A sprung drive wheel of an indoor transport vehicle swings on an arm. This part hangs the arm's pivot under the chassis.

Datum: the pivot axis, level and across the vehicle.

- The chassis member above is a steel tube 40 mm wide that runs along the vehicle, its underside 95 mm over the axis.
- The arm turns on a sleeve 20 mm in diameter and 68.2 mm long. An M12 screw through the sleeve clamps its outer end to this part.
- The sleeve's other end has a head 24.9 mm in diameter and 14 mm long. It needs support across the axis but must stay free along it, so that clamping never pinches the arm.
- The wheel is 250 mm behind the axis. Its tyre can push up to 550 N along or across the vehicle, and the pivot is pushed up with up to 350 N.
- The floor is 55 mm below the axis; keep 25 mm clear of it.
- Quantity: 200 a year.

One flat bar, 45 × 8 mm in S235, bent to a U gives both supports and a broad web to weld under the tube. Separate plates would need a jig to keep them in line.

The legs stand 72 mm apart inside, nearly 4 mm more than the sleeve is long. The outer leg has a 12.1 mm hole and takes the clamping. The inner leg has a 25 mm hole in which the sleeve's head slides, so bending tolerance doesn't reach the arm's end play. Both holes are reamed in line after welding, because the weld pulls the legs.

A side push of 550 N bends the outer leg alone over the 35 mm below its brace: 19 N m on 480 mm³, or 40 MPa. The same push, 250 mm behind, loads the legs with 1.7 kN each, one forward and one back, and adds about 22 MPa there. But the legs stand outside the chassis tube, so without a brace this pair would also twist the bare web beside it with 1.72 kN × 91 mm, or 156 N m: about 184 MPa in shear, where S235 yields at about 136. The web alone is too weak. So the brace, a 72 mm length of 40 × 40 × 3 mm square tube, lies across between the legs, 12 mm under the web to stay off the bends. It is welded to them down both sides and along the bottom, as no torch reaches into the gap above it. Even the whole twist would put only 19 MPa on the brace. It is some ten times as stiff in twist as the bare web (152,000 mm⁴ over 36 mm, against 6,800 over 18), and leaves the web about a tenth of the twist, or some 20 MPa. Its underside is 35 mm over the axis and clears the arm, which reaches 28. The inside bend radius is 10 mm, and the legs end 24 mm below the axis, 31 above the floor.

The part in CadQuery (millimetres):

```python
"""Arm fork. A U of flat bar, braced by a square tube, that hangs under the frame; the origin is on the pivot. The outer leg, at +y, locates the sleeve, whose head slides in the inner one."""

import cadquery as cq

TUBE, TUBE_WALL, TUBE_R = 40, 3, 4.5
TUBE_Z = 170
TUBE_BOTTOM = TUBE_Z - TUBE / 2
PIVOT_Z = 55
PIVOT_BOLT_HOLE = 12.1
PIVOT_HEAD_SEAT = 25
FORK_L, FORK_T, FORK_BEND, FORK_TIP, FORK_INSIDE = 45, 8, 10, 24, 72  # 4 wider than the arm over its bushes
BRACE_GAP = 12  # under the web, so that the brace stays off the bends

ARM_DROP = TUBE_BOTTOM - PIVOT_Z


def bend_block(width, top, radius):
    """A block from the fork's tips up to top, with its two upper edges rounded."""
    return (
        cq.Workplane("XY", origin=(0, 0, -FORK_TIP))
        .box(FORK_L, width, top + FORK_TIP, centered=(True, True, False))
        .edges("|X and >Z")
        .fillet(radius)
    )


def square_bar(size, radius):
    """A rounded square bar between the legs, in the place of the brace."""
    return (
        cq.Workplane("XZ", origin=(0, 0, ARM_DROP - FORK_T - BRACE_GAP - TUBE / 2))
        .rect(size, size)
        .extrude(FORK_INSIDE / 2, both=True)
        .edges("|Y")
        .fillet(radius)
    )


fork = bend_block(FORK_INSIDE + 2 * FORK_T, ARM_DROP, FORK_BEND + FORK_T).cut(
    bend_block(FORK_INSIDE, ARM_DROP - FORK_T, FORK_BEND)
)

# the brace, which keeps the legs from twisting the web
brace = square_bar(TUBE, TUBE_R).cut(square_bar(TUBE - 2 * TUBE_WALL, TUBE_R - TUBE_WALL))
fork = fork.union(brace)

fork = fork.cut(cq.Workplane("XZ").circle(PIVOT_BOLT_HOLE / 2).extrude(-FORK_INSIDE))
fork = fork.cut(cq.Workplane("XZ").circle(PIVOT_HEAD_SEAT / 2).extrude(FORK_INSIDE))

result = fork
```
